A tray's arm must swing by hand yet stay where it is left. It turns about one upright M10 screw, and this part goes between screw and arm.

Datum: the underside of a fixed aluminium knuckle, measured downward.
- 0 to 2 mm: friction washer, bore 20.3 mm.
- 2 to 80 mm: the arm's end block, bore 20 mm, which turns through 65°.
- Below it: a disc spring 40 x 20.4 x 1 mm, 2.3 mm high when free. At 1.65 mm it gives the wanted 880 N.
- The M10 x 110 screw comes from below with a 20 mm washer, is tightened to 45 N m (about 22 kN) and must never be turned by the arm.
- The loaded tray tilts the joint with 32 N m.
- The spring's force must not depend on the screw's tightness.
- Greased once. 12 a year.

If the screw clamped the arm itself, a tight screw would block it and a loose one would work out. So the sleeve takes the clamping force, and the arm turns on the sleeve.

Its length sets the spring: 2 + 78 + 1.65 = 81.65 mm from the knuckle to a flange that holds the spring up. The flange is 38 mm wide and 4 mm thick. The screw's pull hardly changes that: 22 kN shortens the sleeve by 22 000 x 81.65 / (231 mm² x 110 000 MPa) = 0.07 mm, and the spring presses about 5% harder.

Phosphor bronze, turned in one setting, runs well against the aluminium block with grease. The journal is 19.94 mm in the 20 mm bore; over the block's length that play lets the tray droop about 0.3 mm at 350 mm. The bore is 10.2 mm for the screw.

The end face has 200 mm², so 22 kN presses it with 110 MPa. With its section modulus of 611 mm³ it would begin to lift at 22 kN x 611 / 200 = 67 N m, 2.1 times the load.

The model, in build123d:

```python
"""Tray sleeve, drawn upside down: z = 0 is the knuckle's underside, and z counts downward from it."""

from build123d import *

HEAVY = 40
SLEEVE_D = 20
SLEEVE_HEAD = 4
SPRING_GAP = 1.65
SLEEVE_PLAY = 0.06
SLEEVE_HEAD_D = 38
PIVOT_BORE = 10.2
TRAY_SLEEVE_L = 2 * HEAVY + SPRING_GAP


def outline(*points, mode=Mode.ADD):
    area = sum(a[0] * b[1] - a[1] * b[0] for a, b in zip(points, points[1:] + points[:1]))
    Polygon(*(points if area > 0 else points[::-1]), align=None, mode=mode)


def spin(*points):
    """A round body from (radius, z) points."""
    with BuildSketch(Plane.XZ) as section:
        outline(*points)
    revolve(section.sketch, Axis.Z)


length = TRAY_SLEEVE_L

bore, journal = PIVOT_BORE / 2, (SLEEVE_D - SLEEVE_PLAY) / 2
with BuildPart() as sleeve:
    spin((bore, 0), (journal - 0.5, 0), (journal, 0.5), (journal, length), (SLEEVE_HEAD_D / 2, length), (SLEEVE_HEAD_D / 2, length + SLEEVE_HEAD), (bore, length + SLEEVE_HEAD))

result = sleeve.part
```
